- Lines up two round aluminium arm sections end to end while they are butt welded, and supports the molten metal from inside.
- Datum: the seam plane.
- Both sections are 110 mm outside and 100 mm inside. Each is counterbored to 101 mm from the seam, for 14 to 15 mm.
- The finished joint sees 380 N m of bending.
- A cable harness is drawn through later and must not be cut; keep at least 90 mm free.
- It stays in the arm for good and can't be reached after welding.
- 120 a year: three seams in each robot.

The welder fills the seam through the whole wall, so something behind it has to stop the metal running through. The sleeve also centres the two sections, which saves a separate inner clamp.

It becomes part of the weld, so it is 6061, turned from tube. The outside is 100.94 mm, a sliding fit in the 101 mm counterbores. It is 27.5 mm long, 13.75 mm to each side, so the counterbores' steps keep its middle within 1.3 mm of every seam. At the arm's middle seam both counterbores are only 14 mm deep: a 28 mm sleeve would have no end play there, and one turned 0.2 mm too long would hold that seam open by 0.2 mm. This one has 0.5 mm of play there.

The wall is about 2.5 mm, which leaves 96 mm free inside. The sleeve stands 2 mm proud of the 100 mm bore, so its inner edges have 1 mm chamfers for the harness to slide over.

I don't count it for strength: the 4.5 mm arm wall outside it takes 380 N m at about 10 MPa.

The part in CadQuery (millimetres):

```python
"""Upper arm backing sleeve."""

import cadquery as cq

BOND = 0.06  # the sleeve's play in its counterbores, on the diameter; it is welded, not glued
SOCKET_D = 101
BACKING_L, BACKING_WALL = 28, 2.5  # a sleeve centres and backs each butt weld; the length is its room in the counterbores at the middle seam
BACKING_PLAY = 0.5  # the sleeve is so much shorter than that room, and can't hold the seam open

outer, inner, half = SOCKET_D - BOND, SOCKET_D - 2 * BACKING_WALL, (BACKING_L - BACKING_PLAY) / 2

result = (
    cq.Workplane("XY", origin=(0, 0, -half))
    .circle(outer / 2)
    .circle(inner / 2)
    .extrude(2 * half)
    .edges("%CIRCLE")
    .edges(cq.selectors.RadiusNthSelector(0))
    .chamfer(1)
    .edges("%CIRCLE")
    .edges(cq.selectors.RadiusNthSelector(-1))
    .chamfer(0.3)
)
```
